Front skirt of a delivery robot, often hit by beds and wiped with disinfectant. Datum: floor under the robot's centre; front towards −y; mm.

It continues the shell above, which ends at z 299 and is 554 wide there, with its front at y −390. The rear skirt starts at y −221. A scanner, 80 in diameter at (225, −340), looks out below z 202 and must stay uncovered there.

Four lugs on the deck, 40 wide, z 261 to 297, meet its inside at x ±140 in front and at y −262 on both sides.

A depth camera, 100 × 25, has its face at y −367, centred at z 263. It looks through two smoked panes, 40 × 16 with 5 corner radius, at x ±24, and needs to see 45° sideways and 30° up and down. 300 a year.

A wide, thin, curved skirt at 300 a year suits vacuum forming. Flame-retardant ABS, 3 mm thick, takes knocks and wiping. It is formed in a hollow tool, so the show face takes the tool's shape.

The part is a U from z 203 to 298, leaving the scanner's view free below and a 1 mm seam at the shell above. The cheeks close in by 1.2° towards the front, so it leaves the tool along the robot's length. The walls also spread 1.2° downwards.

The camera sits 23 mm behind the front, so a flat face with holes would cut off its view. A pocket 18 mm deep brings the wall to within 2 mm of it. The pocket flares from 110 × 28 mm at its floor to 188 × 50 mm at its mouth, outside the needed angles, and fits between the front lugs. Two routed windows hold the panes with 0.15 mm all round.

The model, in CadQuery:

```python
"""Base front cover."""

import math
import cadquery as cq

SIDES = (1, -1)
LENGTH = 780
WALL = 3
DRAFT = 1.2  # of the skirt and of the front covers' cheeks
SKIRT_Z = 203
CREASE_Z = 298
CREASE_X = 277
CORNER = 28
FRONT_SEAM = -222
WINDOW_PLAY = 0.3
POCKET_Z, POCKET_MOUTH, POCKET_FLOOR, POCKET_R, POCKET_DEEP, POCKET_BLEND = 263, (188, 50), (110, 28), (20, 10), 18, 4
EYE_X, EYE, EYE_R = 24, (40, 16), 5  # the depth camera's two windows


def tan(degrees):
    return math.tan(math.radians(degrees))


def across(y):
    """The workplane at y and the pocket's height, with x to the right and z up; its normal points ahead."""
    return cq.Workplane("XZ", origin=(0, y, POCKET_Z))


def rounded(width, height, radius):
    return cq.Sketch().rect(width, height).vertices().fillet(radius)


def pocket(t):
    """The room of the depth camera's pocket."""
    slopes = [math.degrees(math.atan2(POCKET_DEEP, (m - f) / 2)) for m, f in zip(POCKET_MOUTH, POCKET_FLOOR)]
    sections = []
    for share in (0, 1.4):
        size = [f + (m - f) * share + 2 * t * tan(s / 2) for m, f, s in zip(POCKET_MOUTH, POCKET_FLOOR, slopes)]
        section = rounded(*size, POCKET_R[1] + (POCKET_R[0] - POCKET_R[1]) * share + t / 3)
        sections.append(section.moved(cq.Location((0, 0, POCKET_DEEP * share))))
    room = across(-LENGTH / 2 + POCKET_DEEP + t).placeSketch(*sections).loft(ruled=True)
    return room.faces(">Y").edges().fillet(POCKET_BLEND / 2 + t)


def plan(t, z):
    """The outline at height z, with its front corners rounded."""
    inset = t - (CREASE_Z - z) * tan(DRAFT)
    side = CREASE_X - inset / math.cos(math.radians(DRAFT))
    right = [(side + (y - FRONT_SEAM) * tan(DRAFT), y) for y in (inset - LENGTH / 2, FRONT_SEAM)]
    points = [*right, *[(-x, y) for x, y in right[::-1]], right[0]]
    outline = cq.Sketch().polygon(points).vertices("<Y").fillet(CORNER - inset)
    return outline.moved(cq.Location((0, 0, z)))


def base_front_form(t):
    form = (
        cq.Workplane("XY")
        .placeSketch(plan(t, SKIRT_Z), plan(t, CREASE_Z))
        .loft(ruled=True)
        .cut(pocket(t))
    )
    # the pocket's mouth is the opening in the front face
    mouth = form.faces("<Y").val().innerWires()[0].Edges()
    return form.newObject(mouth).fillet(POCKET_BLEND + 1 - t)


def eye_holes():
    return (
        across(-LENGTH / 2)
        .pushPoints([(s * EYE_X, 0) for s in SIDES])
        .placeSketch(rounded(EYE[0] + WINDOW_PLAY, EYE[1] + WINDOW_PLAY, EYE_R + WINDOW_PLAY / 2))
        .extrude(-2 * POCKET_DEEP)
    )


cover = base_front_form(0).cut(base_front_form(WALL)).cut(eye_holes())

result = cover
```
